A walking toy has a hip shaft across its body. This piece sits on each end of it, carries it in the body wall and swings a leg. Distances run outward from the wall's outer face, on the shaft axis.

- Wall bore: 5.1 mm, from 0 to -2.9. At one end of the shaft a gear bears against the piece's inner end, level with the bore's.
- Shaft: steel hexagon, 1.7 mm across flats, ending at +2.8.
- Leg: turns freely on an axis 4.4 mm from the shaft's. Its bore runs from +4.3 (4.6 mm wide) to +11.2 (4.45 mm), and it must snap on and pull off by hand.
- Everything but the leg's pivot stays below +4.3.
- In another build a wheel is driven from the same outer face, by a shape that is not round.
- Torque 10 mN m at up to 56 rpm; briefly 20 N on the leg's pivot.
- A child pushes it on with less than 40 N.
- 400,000 a year.

Bearing, crank and wheel driver can be one ABS moulding, parted at the inner face of an 18.4 mm flange. A 5 mm journal leaves 0.1 mm of play in the wall.

The hexagon socket is 1.74 mm across flats, so it slides on and the flats carry the torque. Three crush ribs, 0.5 mm wide, grip at the far end. A full press would be too hard for a child's thumb.

The crank pin is a hollow peg of 4.4 mm with a 1 mm slit. Its two barbs measure 5 mm across, which catches about 0.27 mm a side behind the leg's bore. They slope, so the leg pulls off. Windows under the barbs let the mould form them without a slide.

A six-cornered block, 2.4 mm high, drives the wheel. It is cored on the side away from the pin and left solid round the pin's root, where 20 N at mid-bore bends with 20 x 3.65 = 73 N mm. On a section modulus of some 7.6 mm³ that is 10 MPa, which ABS bears easily. The weak place is 1.5 mm further out, where the slit begins. A load across the slit falls on one half alone: 20 x 2.15 = 43 N mm on some 0.92 mm³ makes 47 MPa, about where ABS yields. That leaves no margin. Before the hub is made, the slit must begin 0.5 mm further out, which brings 33 N mm and 36 MPa; snapping on then strains the halves by about 2%, and the leg pulls off some 30% harder. Even so the margin is small, and the pin needs a load test.

CAD program (FreeCAD, mm):

```python
"""Hub. Z runs outward from the flange's inner face, which stands 0.2 mm outside the wall's outer face.
BODY_Z (that inner face), JOURNAL_Z and HIP_SLEEVE_Z are measured from the toy's middle."""

import math
import FreeCAD as App
import Part
from FreeCAD import Vector

WALL = 1.0
DRAFT = 1.0  # degrees, on walls
CORE_DRAFT = 0.6  # degrees, on ribs, bosses and cores
RUN_PLAY = 0.1
SLIP = 0.04
CRUSH_RIB = (0.5, 1.6)  # width, length: three of them grip a shaft, and a thumb's 30 N seats it
HEX_BITE = 0.04
FLOAT = 0.2  # end float
LEAD_IN = 0.3  # chamfers
SMALL_RADIUS = 0.4
THROW = 4.4
PIN_D = 2
HEX_AF = 1.7
LONG_SHAFT = 27.6
RUN_D = PIN_D + RUN_PLAY  # clears the hexagon's corners; sets the socket's lead-in
BODY_Z = 11.2
JOURNAL_D = 5
JOURNAL_Z = 8.1
PEG_D, PEG_BORE, PEG_SLIT, PEG_ROOT = 4.4, 2, 1.0, 1.5  # the root is left unslit
BARB_D, BARB_WIDTH, BARB_LENGTH, BARB_RAMP, BARB_WINDOW = 5, 2.0, 1.7, 0.45, (1.9, 3.3, 2.4)
HIP_SLEEVE_Z = 22.2
CRANK_PIN_TIP = HIP_SLEEVE_Z + BARB_LENGTH
HUB_D, HUB_FLANGE, HUB_CAM_Z = 18.4, 1.5, 3.9
HUB_WINDOW, HUB_VENT_D = (-1.6, 2.8, 0.8, 4.2), 1.2  # beside the shaft, and over its end
HUB_CAM = [(-5, -5.2, 4.6), (5.4, -7.2, 3), (8.8, -2.6, 3), (8.8, 2.6, 3), (5.4, 7.2, 3), (-5, 5.2, 4.6)]  # drives a wheel in the kit's vehicle


def polar(radius, angle, about=(0, 0)):
    return about[0] + radius * math.cos(math.radians(angle)), about[1] + radius * math.sin(math.radians(angle))


def bearing(a, b):
    """The direction from a to b, in degrees."""
    return math.degrees(math.atan2(b[1] - a[1], b[0] - a[0]))


def rectangle(x0, y0, x1, y1):
    return [(x0, y0), (x1, y0), (x1, y1), (x0, y1)]


def flipped(corners):
    """The outline on the other side of the X axis."""
    return [(c[0], -c[1], *c[2:]) for c in reversed(corners)]


def both_sides(corners):
    return corners, flipped(corners)


def inset(corners, by):
    """The outline moved inward, as the inside of a wall."""
    moved = []
    for before, corner, after in zip(corners[-1:] + corners[:-1], corners, corners[1:] + corners[:1]):
        bend = (bearing(corner, after) - bearing(before, corner) + 180) % 360 - 180
        point = polar(by / math.cos(math.radians(bend / 2)), bearing(before, corner) + bend / 2 + 90, corner)
        moved.append((*point, *(max(r - math.copysign(1, bend) * by, 0.25) for r in corner[2:])))
    return moved


def outline(corners, z=0):
    """A closed wire through (x, y) corners, rounded where a corner has a radius."""
    points = [Vector(c[0], c[1], z) for c in corners]
    bends = []
    for i, corner in enumerate(points):
        if len(corners[i]) == 2:
            bends.append([corner])
            continue
        radius = corners[i][2]
        back = (points[i - 1] - corner).normalize()
        ahead = (points[(i + 1) % len(points)] - corner).normalize()
        half = back.getAngle(ahead) / 2
        inward = (back + ahead).normalize()
        reach = radius / math.tan(half)
        middle = corner + inward * (radius / math.sin(half) - radius)
        bends.append([corner + back * reach, middle, corner + ahead * reach])
    edges = []
    for bend, following in zip(bends, bends[1:] + bends[:1]):
        if len(bend) == 3:
            edges.append(Part.Arc(*bend).toShape())
        edges.append(Part.LineSegment(bend[-1], following[0]).toShape())
    return Part.Wire(edges)


def prism(corners, z0, z1, draft=CORE_DRAFT):
    """An outline at z0, carried to z1 and narrowing on the way by its draft."""
    narrowed = inset(corners, abs(z1 - z0) * math.tan(math.radians(draft)))
    return Part.makeLoft([outline(corners, z0), outline(narrowed, z1)], True, True)


def turned(steps):
    """A round feature through (diameter, z) steps."""
    points = [Vector(0, 0, steps[0][1]), *(Vector(d / 2, 0, z) for d, z in steps), Vector(0, 0, steps[-1][1])]
    profile = Part.Face(Part.makePolygon(points + points[:1]))
    return profile.revolve(Vector(0, 0, 0), Vector(0, 0, 1), 360)


def taper(length, draft=CORE_DRAFT):
    """What a diameter loses to draft."""
    return 2 * abs(length) * math.tan(math.radians(draft))


def boss(d, root, tip):
    """A drafted post or core, d across at its tip."""
    return turned([(d + taper(tip - root), root), (d, tip)])


def peg(d, root, tip):
    """A straight peg with a lead-in."""
    return turned([(d, root), (d, tip + math.copysign(LEAD_IN, root - tip)), (d - 2 * LEAD_IN, tip)])


def hexagon(across_flats):
    return [polar(across_flats / math.sqrt(3), 60 * k) for k in range(6)]


def crush_ribs(size, bite, mouth, end):
    """Three ribs at the far end of a sliding seat, which grip a shaft of that size."""
    wide, long = CRUSH_RIB
    start, ramp = (end + math.copysign(length, mouth - end) for length in (long, long + LEAD_IN))
    profile = [(size / 2 - bite, end), (size / 2 + FLOAT, end), (size / 2 + FLOAT, ramp), (size / 2 + SLIP, ramp), (size / 2 - bite, start)]
    points = [Vector(x, -wide / 2, z) for x, z in profile]
    rib = Part.Face(Part.makePolygon(points + points[:1])).extrude(Vector(0, wide, 0))
    return [rib.rotated(Vector(0, 0, 0), Vector(0, 0, 1), angle) for angle in (30, 150, 270)]


def hex_socket(body, mouth, end):
    """A gear shaft slides in, drives by its flats and is gripped at the end of its way."""
    socket = Part.Face(outline(hexagon(HEX_AF + SLIP), mouth)).extrude(Vector(0, 0, end - mouth))
    lead_in = turned([(RUN_D + LEAD_IN, mouth), (HEX_AF - LEAD_IN, mouth + math.copysign(1.5 * LEAD_IN, end - mouth))])
    return body.cut(socket).cut(lead_in).multiFuse(crush_ribs(HEX_AF, HEX_BITE, mouth, end))


def barb_windows():
    near, far, width = BARB_WINDOW
    return both_sides(rectangle(-width / 2, near, width / 2, far))


def split_peg(body, at, inside, root, tip):
    """A hollow slit peg with two barbs; a window under each barb lets the mould's core form its sloping catch."""
    catch = tip - BARB_LENGTH
    neck = PEG_D - taper(catch - root)
    barbs = turned([(neck - FLOAT / 2, catch), (BARB_D, catch + BARB_RAMP), (BARB_D, catch + BARB_RAMP + FLOAT), (PEG_D - 2 * LEAD_IN, tip)])
    barbs = barbs.common(Part.makeBox(BARB_WIDTH, 2 * BARB_D, BARB_LENGTH, Vector(-BARB_WIDTH / 2, -BARB_D, catch)))
    post = turned([(PEG_D + 2 * FLOAT, root), (PEG_D, root + FLOAT), (neck, catch + BARB_RAMP), (PEG_D - 3 * LEAD_IN, tip)])
    post = post.rotated(Vector(0, 0, 0), Vector(0, 0, 1), 90)  # its seam falls in a window
    body = body.fuse(post.fuse(barbs).translated(at))
    for window in barb_windows():
        body = body.cut(prism(window, inside, catch).translated(at))
    body = body.cut(boss(PEG_BORE - FLOAT, tip, inside).translated(at))
    half = PEG_SLIT / 2
    slit = Part.Face(outline([(-half, root + PEG_ROOT, SMALL_RADIUS), (half, root + PEG_ROOT, SMALL_RADIUS), (half + 0.1, tip), (-half - 0.1, tip)]))
    slit.Placement = App.Placement(at - Vector(BARB_D, 0, 0), App.Rotation(Vector(1, 1, 1), 120))  # stands in Y and Z
    return body.cut(slit.extrude(Vector(2 * BARB_D, 0, 0)))


hub = boss(HUB_D, 0, HUB_FLANGE).fuse(prism(HUB_CAM, HUB_FLANGE, HUB_CAM_Z, DRAFT))

# cored round the journal
core = prism(inset(HUB_CAM, WALL), 0, HUB_CAM_Z - WALL, DRAFT)
core = core.cut(prism(rectangle(WALL, -HUB_D, HUB_D, HUB_D), HUB_CAM_Z, 0))
core = core.cut(boss(JOURNAL_D, HUB_CAM_Z, 0))
hub = hub.cut(core)

hub = hub.fuse(peg(JOURNAL_D, 0, JOURNAL_Z - BODY_Z))
hub = hex_socket(hub, JOURNAL_Z - BODY_Z, LONG_SHAFT / 2 - BODY_Z)
for window in both_sides(rectangle(*HUB_WINDOW)):
    hub = hub.cut(prism(window, HUB_CAM_Z, HUB_CAM_Z - WALL))
hub = hub.cut(boss(HUB_VENT_D, HUB_CAM_Z, LONG_SHAFT / 2 - BODY_Z))
hub = split_peg(hub, Vector(THROW, 0, 0), 0, HUB_CAM_Z, CRANK_PIN_TIP - BODY_Z)

result = hub.removeSplitter()
Part.show(result)
```
